Heights are above the floor; x, y and radii from the robot's vertical axis, front at −y.

- Closes the battery's opening in a round robot's skirt and carries the charging contacts.
- Skirt: outer radius 302 mm at 80 mm high, leaning in by 2° upward, top at 160 mm. Opening 193 mm wide, back to y = −261.5, down to 39.5 mm.
- Deck plate: top at 154 mm, M3 threads at x ±86, y −273.
- A bumper in front is 47 mm high, inner radius 308 mm; it stays on when the door comes off.
- A lid of radius 305 mm hangs over the skirt, with its rim at 192 mm; it stays on too.
- Contacts: two half ovals of 1.2 mm strip, together 118 × 60 mm, 11 mm wide, centred at 89 mm, rolled to radius 302.8 mm. Leads leave at x = 52, 7 mm above and below centre.
- Docking sensor: 42 × 14 mm, behind the ovals' centre, two eyes 27 mm apart.
- 50 a year, painted white.

The door is part of the skirt's curve, yet needs seats for contacts and a sensor. Printed in PA12 powder, it gets all of them in one piece without a tool.

- It is a 3 mm shell, 192 mm wide, with 0.5 mm of gap round it. It follows the skirt and turns inward over the top.
- Two M3 screws from above hold it, through bosses that stand on the deck. An angled 2 mm key turns them in the 32 mm below the lid's rim. There is no hook at the bottom, so the door lifts by 12 mm over the bumper and then comes forward.
- The skirt leans by 2° but the contacts are rolled to a plain cylinder. A raised oval pad, 1 mm larger all round, gives them a true seat at radius 302.8 mm.
- Inside the contacts the surface is sunk by 1.5 mm.
- Behind it a flat seat of 44 × 16 mm takes the docking sensor, which looks out through two 5 mm holes. Two more pass the leads.

The part in build123d (millimetres):

```python
"""Battery door."""

import functools
import math
from build123d import *

UP = (Align.CENTER, Align.CENTER, Align.MIN)
CUT, KEEP = Mode.SUBTRACT, Mode.INTERSECT
CLEAR = {2.5: 2.9, 3: 3.4, 4: 4.5, 5: 5.5, 6: 6.6, 8: 9, 10: 10.5}


def tan(degrees):
    return math.tan(math.radians(degrees))


def pair(x, y):
    return [(-x, y), (x, y)]


WALL = 3  # the door's shell
SEAM = 0.5
SKIRT_R, SKIRT_Z, SKIRT_TOP, SKIRT_DRAFT, SKIRT_EDGE = 302, 80, 160, 2, 8
DECK_R, DECK_Z = 255, 177
DOOR_W, DOOR_Z, DOOR_BACK = 192, 40, -262
DOOR_SCREWS = pair(86, -273)
CONTACT_Z = 89
CONTACT_W = 118
CONTACT_H = 60
DOCK_RIM, DOCK_SUNK = 16, 1.5  # the sunk oval inside the contacts
LID_Z = 192
MID_TOP = 154


def across_y(y):
    """The plane at y whose own x and y are the product's x and z; it looks toward the front."""
    return Plane.XZ.offset(-y)


def block(x, y, z, mode=Mode.ADD):
    with Locations(tuple(sum(span) / 2 for span in (x, y, z))):
        Box(*(abs(span[1] - span[0]) for span in (x, y, z)), mode=mode)


def rounds(d, z0, z1, at=((0, 0),), mode=Mode.ADD, plane=Plane.XY):
    with Locations(*(plane.location * Pos(x, y, min(z0, z1)) for x, y in at)):
        Cylinder(d / 2, abs(z1 - z0), align=UP, mode=mode)


def holes(d, z0, z1, at=((0, 0),), plane=Plane.XY):
    rounds(d, z0, z1, at, CUT, plane)


def outline(points, plane=Plane.XY):
    """A sketch through corners (x, y) or (x, y, radius)."""
    with BuildSketch(plane, mode=Mode.PRIVATE) as sketch:
        with BuildLine():
            Polyline(*(p[:2] for p in points), close=True)
        make_face()
        for x, y, radius in (p for p in points if len(p) > 2):
            fillet(sketch.vertices().sort_by_distance((x, y, 0))[0], radius)
    return sketch.sketch


def rounded(w, h, r, at=(0, 0), plane=Plane.XY):
    with BuildSketch(plane, mode=Mode.PRIVATE) as sketch:
        with Locations(at):
            if 2 * r < min(w, h):
                RectangleRounded(w, h, r)
            else:
                SlotOverall(max(w, h), min(w, h), rotation=90 * (h > w))
    return sketch.sketch


def turned(profile, mode=Mode.ADD):
    """A revolve about z of corners (radius, z) or (radius, z, fillet)."""
    revolve(outline(profile, Plane.XZ), Axis.Z, mode=mode)


def raised(sketch, height, mode=Mode.ADD):
    extrude(sketch, height, dir=(0, 0, 1), mode=mode)


def skirt_r(z):
    return SKIRT_R - (z - SKIRT_Z) * tan(SKIRT_DRAFT)


@functools.cache
def drum_body(inset=0, low=DOOR_Z - 15):
    top, deck = SKIRT_TOP - inset, DECK_Z - inset
    with BuildPart(mode=Mode.PRIVATE) as body:
        turned([(0, low), (skirt_r(low) - inset, low), (skirt_r(top) - inset, top, SKIRT_EDGE - inset), (DECK_R + 1 - inset, top, 3 + inset), (DECK_R - inset, deck, 7 - inset), (0, deck)])
    return body.part.rotate(Axis.Z, 90)


def contact_oval(less=0):
    return rounded(CONTACT_W - 2 * less, CONTACT_H - 2 * less, CONTACT_H, (0, CONTACT_Z), across_y(-250))


CONTACT_R = SKIRT_R + 0.8
DOCK_EYES, CONTACT_WIRES = pair(13.5, CONTACT_Z), [(52, CONTACT_Z + up) for up in (7, -7)]

with BuildPart() as pad:
    extrude(contact_oval(-1), 60)
    rounds(2 * CONTACT_R, 0, LID_Z, mode=KEEP)
    holes(2 * CONTACT_R - 6, 0, LID_Z)
with BuildPart() as hollow:
    extrude(contact_oval(DOCK_RIM), 60)
    holes(2 * (CONTACT_R - DOCK_SUNK), 0, LID_Z)
with BuildPart() as door:
    add(drum_body())
    raised(rounded(DOOR_W, 200, 9 - SEAM, (0, DOOR_BACK - 100), Plane.XY.offset(DOOR_Z)), LID_Z, KEEP)
    add(drum_body(WALL), mode=CUT)
    add(pad.part)
    add(hollow.part, mode=CUT)
    block((-22, 22), (-300, -296), (CONTACT_Z - 8, CONTACT_Z + 8))  # seat of the docking sensor
    rounds(10, MID_TOP, SKIRT_TOP - 1, DOOR_SCREWS)
    holes(CLEAR[3], MID_TOP, LID_Z, DOOR_SCREWS)
    holes(5, 0, 60, DOCK_EYES + CONTACT_WIRES, across_y(-250))

result = door.part
```
